- Sits on each side of a rod-end bearing in a robot's drive rod. It locates the bearing on its pin and keeps the rod from rolling over sideways.
- All distances run from the rod's middle plane. Bearing inner ring: face at 14 mm, bore 35 mm. Rod eye: about 110 mm across, faced at 38 mm over a 106 mm circle. Beyond that circle the rod's shank stands at 40 mm.
- The eye's opening is 58 mm on one side. On the other a circlip's lugs leave 57 mm.
- The pin is 35 mm. A 46 mm shoulder or sleeve clamps the stack at 46 mm. The fork's ear begins at 48 mm.
- The rod swings 70° either way and may roll about half a degree.
- Clamp force: allow 30 kN.
- Four per robot, 2,400 a year.

One turned piece does both jobs. A 46 mm collar passes the circlip's lugs and presses on the bearing's inner ring; a 100 mm flange stands beside the rod's eye. The collar ends at 38.4 mm, which leaves 0.4 mm to the faced eye. Inside its chamfer the flange's face reaches a radius of 49 mm, and that lets the rod roll 0.4/49, or just under half a degree, before the flange stops it.

The flange is 7.6 mm thick and ends at 46 mm, where the stack is clamped, 2 mm clear of the ear. The bore is 35.1 mm, so it slides over the pin. On the collar's chamfered end face, about 500 mm², 30 kN makes 60 MPa, so plain S355 is enough. The outside is painted and the working faces are masked.

CAD program (build123d, mm):

```python
"""Side washer."""

import math
from collections import namedtuple
from build123d import *

DRAFT = 1.5
STOCK = 3
LEAD = 1
PITCH = {3: 0.5, 4: 0.7, 5: 0.8, 6: 1, 8: 1.25, 10: 1.5, 12: 1.75, 16: 2, 20: 2.5, 24: 3}
EAR_IN = 48
ROD_FACE = 38
ROD_PLAY = 0.4
EYE_BEARING = (35, 72, 28)
COLLAR_D = 46
WASHER_D = 100


def belt(wheels, inset=0.0):
    """The outline of a belt laid anticlockwise round wheels (x, y, radius); a negative radius is a hollow."""
    wheels = [(Vector(x, y), r - inset) for x, y, r in wheels]
    ways = [math.atan2((b - a).Y, (b - a).X) - math.acos((ra - rb) / (b - a).length) for (a, ra), (b, rb) in zip(wheels, wheels[1:] + wheels[:1])]
    edges = []
    for k, wheel in enumerate(wheels):
        def on(angle, wheel=wheel):
            return wheel[0] + Vector(math.cos(angle), math.sin(angle)) * wheel[1]
        wrap = (ways[k] - ways[k - 1]) % math.tau - (math.tau if wheel[1] < 0 else 0)
        edges += [Edge.make_three_point_arc(on(ways[k - 1]), on(ways[k - 1] + wrap / 2), on(ways[k])), Edge.make_line(on(ways[k]), on(ways[k], wheels[(k + 1) % len(wheels)]))]
    return Wire(edges)


def corners(points):
    """The wheels that round the corners (x, y, radius) of an anticlockwise polygon."""
    wheels = []
    for before, (x, y, r), after in zip(points[-1:] + points, points, points[1:] + points[:1]):
        a, b = (Vector(p[0] - x, p[1] - y).normalized() for p in (before, after))
        centre = Vector(x, y) + (a + b).normalized() * (r / math.sin(math.radians(a.get_angle(b)) / 2))
        wheels.append((centre.X, centre.Y, r if b.cross(a).Z > 0 else -r))
    return wheels


def oblong(x0, x1, y0, y1, r):
    return corners([(x0, y0, r), (x1, y0, r), (x1, y1, r), (x0, y1, r)])


def slab(wheels, low, high, parting=None, edges=(0, 0), along="y", draft=DRAFT):
    """An outline drawn out along y (outline in x, z) or z, drafted away from the parting, with rounded end edges."""
    def level(h):
        inset = 0 if parting is None else abs(h - parting) * math.tan(math.radians(draft))
        wire = belt(wheels, inset) if len(wheels) > 1 else Wire.make_circle(wheels[0][2] - inset, Plane(wheels[0][:2]))
        return (Plane.XZ.offset(-h) if along == "y" else Plane.XY.offset(h)) * wire
    axis = Axis.Y if along == "y" else Axis.Z
    if parting is None:
        body = Solid.extrude(Face(level(low)), axis.direction * (high - low))
    else:
        body = Solid.make_loft([level(h) for h in sorted({low, min(max(parting, low), high), high})], ruled=True)
    for end, radius in zip((0, -1), edges):
        if radius:
            body = body.fillet(radius, body.faces().sort_by(axis)[end].edges())
    return body


def spun(profile, plane=Plane.XY):
    """A solid of revolution about the plane's normal, from points (radius, height) or (radius, height, fillet)."""
    face = Face(Wire.make_polygon([(p[0], 0, p[1]) for p in profile]))
    for r, h, radius in (p for p in profile if len(p) == 3):
        face = face.fillet_2d(radius, [face.vertices().sort_by_distance((r, 0, h))[0]])
    return plane * Solid.revolve(face, 360, Axis.Z)


Facing = namedtuple("Facing", "plane d hole stock", defaults=(0, STOCK + 1))  # a flat ring, from a cored hole out to d
Bore = namedtuple("Bore", "plane d depth rough lead", defaults=(0, LEAD))  # rough: the hole that is there before
Groove = namedtuple("Groove", "plane d width bore")
Pocket = namedtuple("Pocket", "plane x y radius depth")  # a rectangle between two x and two y, with round corners
Flank = namedtuple("Flank", "plane length depth stock", defaults=(STOCK + 1,))  # a flat that the side of the mill cuts: along the plane's x, with the stock on its +y


def ream_stock(d):
    return 0.2 if d <= 13 else 0.5


def drilled_depth(holes):
    """How deep the drill's full diameter goes."""
    return holes.depth + (3 * PITCH[holes.d] if "tap" in holes.kind else 2 if holes.kind == "ream" else 0)


def cuts(features):
    """The solids that machined features take away."""
    solids = []
    for f in features:
        r = getattr(f, "d", 0) / 2
        if isinstance(f, Pocket):
            solids.append(f.plane * slab(oblong(*f.x, *f.y, f.radius), -f.depth, 0, along="z"))
        elif isinstance(f, Flank):
            solids.append(f.plane * Pos(-f.length / 2, 0, -f.depth) * Solid.make_box(f.length, f.stock, f.depth))
        elif isinstance(f, Facing):
            solids.append(Solid.make_cylinder(r, f.stock, f.plane))
        elif isinstance(f, Bore):
            mouth = [(r, -f.lead), (r + f.lead, 0)] if f.lead else [(r, 0)]
            solids.append(spun([(0, 0), (0, -f.depth), (r, -f.depth), *mouth], f.plane))
        elif isinstance(f, Groove):
            solids.append(Solid.make_cylinder(r, f.width, f.plane))
        else:
            core, deep = r - (PITCH[f.d] if f.kind == "tap" else ream_stock(f.d)) / 2, drilled_depth(f)
            bottom = [(core, -f.depth) if f.kind == "tap" else (r, -deep), (core, -deep), (0, -deep - 0.6 * core)] if f.kind in ("tap", "ream") else [(0, -f.depth)]
            top = [(0, f.head[1]), (f.head[0] / 2, f.head[1]), (f.head[0] / 2, 0)] if f.head else [(0, 0)]
            hole = spun([*top, (r, 0), (r, -f.depth), *bottom])
            solids += [f.plane * Pos(*p) * hole for p in f.points]
    return solids


def steps(start, *lands, lead=LEAD):
    """The outline of a stepped shaft from lands (diameter, end), with a lead-in on each outside corner."""
    points, sizes = [], [0, *(d for d, _ in lands), 0]
    for k, (d, end) in enumerate(lands):
        first, last = (min(lead, (d - other) / 4) for other in (sizes[k], sizes[k + 2]))
        points += [(d / 2 - first, start), (d / 2, start + first)] if first > 0.2 else [(d / 2, start)]
        points += [(d / 2, end - last), (d / 2 - last, end)] if last > 0.2 else [(d / 2, end)]
        start = end
    return points


def bored(d, start, end, lead=LEAD):
    """The outline of a plain bore with a lead-in at both ends."""
    return [(d / 2 + lead, start), (d / 2, start + lead), (d / 2, end - lead), (d / 2 + lead, end)]


def half_section(outside, inside=None):
    """The sketch that is revolved to a turned piece; both outlines run upward."""
    inside = inside or [(0, outside[0][1]), (0, outside[-1][1])]
    return Face(Wire.make_polygon([(r, 0, z) for r, z in [*outside, *reversed(inside)]]))


def turned(outside, inside=None, holes=()):
    with BuildPart() as piece:
        revolve(half_section(outside, inside), Axis.Z)
        if holes:
            add(cuts(holes), mode=Mode.SUBTRACT)
    return piece.part


ROD_STACK = EAR_IN - 2
SIDE_WASHER = steps(EYE_BEARING[2] / 2, (COLLAR_D, ROD_FACE + ROD_PLAY), (WASHER_D, ROD_STACK)), bored(EYE_BEARING[0] + 0.1, EYE_BEARING[2] / 2, ROD_STACK, 0.5)


def on(frame, plane):
    return frame * plane.location


result = turned(*SIDE_WASHER)
```
